This is the anticlockwise propeller, seen from above, of a small toy quadcopter. Two are fitted and two go in the box as spares, which makes 400,000 a year.

It mounts directly on a motor shaft 0.8 mm across that stands 4.8 mm out of the can. Keep the underside 1.5 mm above the can. The next rotor's axis is 34 mm away, and the discs must not overlap. We need about 9.5 g of thrust at 42,000 rpm from 0.33 mN m; a fresh battery can drive it to 49,000 rpm and 0.43 mN m. It will strike furniture and fingers, and a parent should be able to change it without tools.

Strikes at speed rule out a brittle plastic, so the propeller is moulded in PA6, hub and two blades together. At 31 mm across, it leaves 3 mm between neighbouring discs.

The blades twist from 36 degrees near the hub to 13 at the tip, since the inner part moves more slowly through the air. The chord is widest, 4.9 mm, at a radius of 9 mm. The sections are cambered, with edges of 0.12 mm. At mid-chord they keep 0.62 to 0.8 mm along the axis, which is 0.60 to 0.65 mm square to the blade, so that the mould fills to the tip.

At 49,000 rpm each blade pulls with about 6.5 N on 1.0 mm² at the hub, or 6.5 MPa, which is low for PA6.

The hub has a 0.75 mm bore, 3.3 mm deep, that presses on the shaft. Peak torque asks for only 0.43 / 0.4 = 1.1 N of friction at the shaft's surface. A press fit carries that; whether it still pulls off by hand at the tightest bore is to be tested. A flared mouth starts the shaft.

CAD program (build123d, mm):

```python
"""Propeller B."""

import math
from build123d import *

CROWN_Z = 6.7
SHAFT_D = 0.8
SHAFT_OUT = 4.8
GRIP = 0.05
MOTOR_Z = CROWN_Z - 1
PROP_Z, HUB_D, HUB_HIGH, BLADE_Z, BLADE_EDGE, CAMBER = 7.2, 2.9, 5.2, 3.2, 0.12, 0.05
BLADE = [(0.8, 1.9, 36, 0.8), (3, 2.9, 32, 0.75), (6, 4.3, 25, 0.7), (9, 4.9, 20, 0.68), (12.5, 4.3, 16, 0.65), (15.5, 2.7, 13, 0.62)]  # radius, chord, pitch angle, and thickness at mid-chord measured along the axis, which is the least that fills


def blade_sections(hand, edges):
    """A blade's sections from root to tip; edges(half, rise, thick) draws one in its own plane."""
    return [Plane((r, 0, BLADE_Z), x_dir=(0, 1, 0), z_dir=(1, 0, 0)) * edges(chord * math.cos(math.radians(a)) / 2, hand * chord * math.sin(math.radians(a)) / 2, thick) for r, chord, a, thick in BLADE]


def aerofoil(half, rise, thick):
    """Two arcs about a cambered middle line, which run out to fine edges."""
    e, crown = BLADE_EDGE / 2, 2 * half * CAMBER + thick / 2
    return Wire([Edge.make_three_point_arc((-half, e - rise), (0, crown), (half, rise + e)), Edge.make_line((half, rise + e), (half, rise - e)),
                 Edge.make_three_point_arc((half, rise - e), (0, crown - thick), (-half, -rise - e)), Edge.make_line((-half, -rise - e), (-half, e - rise))])


hand = 1

r, bore, deep = HUB_D / 2, (SHAFT_D - GRIP) / 2, MOTOR_Z + SHAFT_OUT - PROP_Z
blade = Solid.make_loft(blade_sections(hand, aerofoil))
with BuildPart() as prop:
    with BuildSketch(Plane.XZ):
        with BuildLine():
            Polyline((0, HUB_HIGH), (0, deep), (bore, deep), (bore, 0.2), (bore + 0.15, 0), (r - 0.05, 0), (r, BLADE_Z), (r - 0.02, HUB_HIGH - 0.9))
            RadiusArc((r - 0.02, HUB_HIGH - 0.9), (0, HUB_HIGH), -1.6)
        make_face()
    revolve(axis=Axis.Z)
    add([blade, Rot(0, 0, 180) * blade])

result = prop.part
```
